Slurry flows across a grinder's stainless pan, and this wall guards the right half of the slot through which the moving table rises. Zero is the pan floor at the middle of the slot's rear edge; the slot's right edge is at x 205 and its front edge 662 mm forward, and the floor falls 1:50 to the right. The wall must join the floor tightly, a dam across the rear edge, and the left half's wall at x 0; bellows pass over it with folds down to 80 mm height and in to x 220, and inside the slot the table comes within 20 mm of the front edge. About 8 L/min of water runs past, there is no other load, and 40 are needed a year.

The wall only has to keep water out and be welded tight, so 2 mm stainless 304, the same as the pan, is enough. One strip, laser-cut and bent once, makes the front and the right side; the corner then has no seam that could leak.

It stands just outside the slot, with its inner face on the edge and its outer face at x 207. That leaves the table its full room and keeps 13 mm to the bellows' folds.

The top is level, 65 mm above the floor at the middle and 15 mm under the folds. The bellows' skirts hang lower outside it, so splashes have no straight way in.

The lower edge is cut to the 1:50 fall, so the wall is about 69 mm high at its right side. It then meets the sloping floor without a gap, and the TIG seam can run evenly along its whole length before the pan is passivated.

CAD program (FreeCAD, mm):

```python
"""Right coaming."""

import math

import FreeCAD as App
import Part
from FreeCAD import Vector

SHEET, BEND = 2, 2
PAN_HALF = 440
PAN_FALL = 1 / 50
WELL_HALF, WELL_FRONT, WELL_REAR, COAMING_H = 205, 58, 720, 65


def fall(x):
    """The height of the pan's floor over that of its middle."""
    return -PAN_FALL * x


x, front = WELL_HALF + SHEET, WELL_FRONT - SHEET - WELL_REAR
bottom = fall(PAN_HALF)

# The strip's section, with the bend's two arcs about one centre
outer = BEND + SHEET
cx, cy = x - outer, front + outer
k = math.sqrt(0.5)
section = Part.Wire([
    Part.LineSegment(Vector(0, front, bottom), Vector(cx, front, bottom)).toShape(),
    Part.Arc(
        Vector(cx, front, bottom),
        Vector(cx + outer * k, cy - outer * k, bottom),
        Vector(x, cy, bottom),
    ).toShape(),
    Part.LineSegment(Vector(x, cy, bottom), Vector(x, 0, bottom)).toShape(),
    Part.LineSegment(Vector(x, 0, bottom), Vector(x - SHEET, 0, bottom)).toShape(),
    Part.LineSegment(Vector(x - SHEET, 0, bottom), Vector(x - SHEET, cy, bottom)).toShape(),
    Part.Arc(
        Vector(x - SHEET, cy, bottom),
        Vector(cx + BEND * k, cy - BEND * k, bottom),
        Vector(cx, front + SHEET, bottom),
    ).toShape(),
    Part.LineSegment(Vector(cx, front + SHEET, bottom), Vector(0, front + SHEET, bottom)).toShape(),
    Part.LineSegment(Vector(0, front + SHEET, bottom), Vector(0, front, bottom)).toShape(),
])
strip = Part.Face(section).extrude(Vector(0, 0, COAMING_H - bottom))

# All that lies under the pan's sloping floor
x0, x1, y0 = -10, x + 10, front - 10
under = Part.Face(Part.makePolygon([
    Vector(x0, y0, bottom - 10),
    Vector(x1, y0, bottom - 10),
    Vector(x1, y0, fall(x1)),
    Vector(x0, y0, fall(x0)),
    Vector(x0, y0, bottom - 10),
])).extrude(Vector(0, 10 - y0, 0))

result = strip.cut(under)
Part.show(result)
```
